A mower's front axle hangs on a steel pin, 10 mm thick, that runs fore and aft. When someone lifts the mower, the axle must sink 3 mm on that pin, and sensors stop the blades. I need the piece that guides this drop and keeps the axle from pitching under the wheels' torque.

It sits on the pin, inside a way in the glass-filled nylon axle. Measured from the pin's centre with the axle up, the way's faces are at least 14.2 mm ahead and behind, 8.7 to each side, 21.8 below and 24.8 above. The pin turns with the axle, and carries the mower's weight elsewhere.

The torque reaches 16 Nm, at which the mower's tail lifts. It must slide freely as soon as the torque ends, wet and without grease. 20,000 a year.

Height is what resists pitching, so the block uses nearly all that the way allows: 42 mm. Its chamfered faces bear over 40 mm of that, so the torque becomes a couple of 16 / 0.04 = 400 N on front and rear. At 28 mm long it has 0.2 mm of play at each face, which lets the axle pitch by about half a degree either way.

Acetal slides on nylon without grease and takes up little water. A solid block would shrink unevenly, so it is a frame with 3 mm walls round an eye of 15 mm.

I draw it from the mould along the bore. That leaves the two sliding faces flat and free of draft, and puts the gate on a narrow end that doesn't slide. The bore itself does need draft, 0.6°, which would open it by 0.6 mm over its length, so it is reamed to 10 mm. Chamfers at both ends ease it onto the pin, either way round.

CAD program (CadQuery, mm):

```python
"""Axle slider. Rocks with the pin, which runs along its z, and keeps the axle square to it all through the drop. It fits either way round. stock: left in the bore for the reamer."""

import cadquery as cq

WALL = 3  # of the frame
ROOT = 0.8
SIDES = (-1, 1)  # the two ends of the bore
PIVOT_D = 10
SLIDER, SLIDER_EYE, SLIDER_LEAD_IN, SLIDER_DRAFT = (28, 17, 42), 15, 0.8, 0.6  # the block on the pin that takes the wheels' torque

stock = 0

half, r = SLIDER[0] / 2, PIVOT_D / 2
base = cq.Plane(origin=(0, 0, -half))

outline = cq.Sketch().rect(SLIDER[1], SLIDER[2]).vertices().fillet(WALL + ROOT)
slider = (
    cq.Workplane(base)
    .placeSketch(outline)
    .extrude(SLIDER[0], taper=SLIDER_DRAFT)
    .faces("|Z")
    .edges()
    .chamfer(SLIDER_LEAD_IN)
)

# the pockets on either side of the eye, with their lengthwise corners rounded
eye = cq.Workplane(base).circle(SLIDER_EYE / 2).extrude(SLIDER[0], taper=-SLIDER_DRAFT)
pockets = (
    cq.Workplane(base)
    .rect(SLIDER[1] - 2 * WALL, SLIDER[2] - 2 * WALL)
    .extrude(SLIDER[0], taper=SLIDER_DRAFT)
    .cut(eye)
    .edges("not(<Z or >Z)")
    .fillet(ROOT)
)
slider = slider.cut(pockets)

# the bore and its lead-ins
bore = cq.Workplane(base).circle((PIVOT_D - stock) / 2).extrude(SLIDER[0], taper=SLIDER_DRAFT if stock else 0)
slider = slider.cut(bore)
for k in SIDES:
    lead_in = cq.Solid.makeCone(
        r + SLIDER_LEAD_IN, r / 2 + SLIDER_LEAD_IN, r / 2, cq.Vector(0, 0, k * half), cq.Vector(0, 0, -k)
    )
    slider = slider.cut(cq.Workplane(obj=lead_in))

result = slider
```
